Your part is the upright pivot on which a robot's caster fork swivels. Heights are from the underside of the fork's plate.

The fork has a 3.96 hole from 0 to 5, and must turn with the pivot. Above it the chassis has a 4.15 bore from 5 to 14.0, in which the pivot turns. A DIN 6799 clip of size 3.2, 0.6 thick, sits on top of that bore and keeps the caster in when the robot is lifted. Below the plate there are 2 mm of room before the wheel.

The wheel's axle lies 12 below the datum and 5 behind the pivot. It carries 15 N upwards, and can be pushed back with 15 N when the robot meets an edge. Floors may be wet. 50,000 a year.

The stem bends most where it leaves the fork, 17 above the axle. The moment there is 15 × 17 + 15 × 5 = 330 N mm. On a 4 mm pin that gives 330 / 6.28 = 53 MPa, which is easy for steel but would leave a plastic stem little margin against creep. Stainless 430 stands the wet floor.

Cold heading forms the head from wire with almost no waste, and the clip's groove is rolled.

The 4 mm shank is 0.04 larger than the fork's hole, so it grips there, and it has 0.15 of play in the chassis. A head 6.6 across and 1.3 high stops under the plate and stays clear of the wheel. The groove starts at 14.2, is 0.65 wide and goes down to 3.2, so the caster has about 0.2 of end play. The stem ends at 16.5 with a small chamfer, which leads it in.

CAD program (CadQuery, mm):

```python
"""Caster stem."""

import cadquery as cq

STEM_D, STEM_L, STEM_HEAD, STEM_GROOVE, CLIP_D = 4, 16.5, (6.6, 1.3), 14.2, 3.2

r, (across, high) = STEM_D / 2, STEM_HEAD

stem = (
    cq.Workplane("XZ")
    .polyline([
        (0, -high),
        (across / 2, -high),
        (across / 2, 0),
        (r, 0),
        (r, STEM_L - 0.3),
        (r - 0.3, STEM_L),
        (0, STEM_L),
    ])
    .close()
    .revolve(360, (0, 0), (0, 1))
)

groove = (
    cq.Workplane("XY", origin=(0, 0, STEM_GROOVE))
    .circle((STEM_D + 1) / 2)
    .circle(CLIP_D / 2)
    .extrude(0.65)
)

result = stem.cut(groove)
```
